A boring machine's bed ends in front in this part, which holds two guide rods and carries the column with table and clamp. Positions are from the middle of its lower edge.
- Behind: bed walls, 286 mm over their outer faces, and a deck with its top at 120 mm. All become one permanent frame.
- Rods: 27.95 mm thick, 75 mm either side, 157 mm up. They enter from the front and end flush, stopped by the column. They must line up with seats 618 mm behind; up to 300 N on each.
- Column: flat back, M8 screws 122 mm either side at 23 and 160 mm, and 8 mm dowels 122 mm either side at 8 mm.
- Column load: 85 kg centred up to 170 mm in front, and 780 N pulling forward at 285 mm.
- Height: 190 mm at most; the bits pass above.
- 300 a year.

The column tries to tip forward. About the lower edge its moment is 834 N × 0.17 m + 780 N × 0.285 m = 364 N·m. The two upper screws hold this at 160 mm, so each pulls about 1.1 kN.

A plain plate of S235, 15.88 mm thick, gives M8 threads nearly two diameters long and a seat of the same length for each rod. It welds readily to the bed, and a laser cuts its outline without tooling.

Welding pulls plates out of line. The 28 mm rod seats are therefore bored after it, in one line with those at the rear. They go right through, so that the rods can be pushed in from the front.

The dowel holes are reamed 0.02 mm under size to grip the pins, which place the column more closely than screws in clearance holes could.

The plate is 286 mm wide, flush with the bed, and 184 mm high, which leaves 13 mm of steel above the rod seats.

The part in OpenSCAD (millimetres):

```openscad
// Front plate.

$fn = 96;

pin_tight = 0.02;
bed_w = 286;
end_h = 184;
end_t = 15.88;
rod_y = 75;
rod_h = 157;
rod_d = 28;
column_bolt_d = 8;
column_bolt_y = 122;
column_bolt_h = [23, 160];
column_pin_h = 8;
eps = 0.01;

// A hole through the plate, along x.
module drill(y, z, d) {
    translate([-end_t - eps, y, z])
        rotate([0, 90, 0])
            cylinder(d = d, h = end_t + 2 * eps);
}

difference() {
    translate([-end_t, -bed_w / 2, 0])
        cube([end_t, bed_w, end_h]);

    for (s = [-1, 1]) {
        drill(s * rod_y, rod_h, rod_d);
        for (z = column_bolt_h)
            drill(s * column_bolt_y, z, column_bolt_d);
        drill(s * column_bolt_y, column_pin_h, column_bolt_d - pin_tight);
    }
}
```
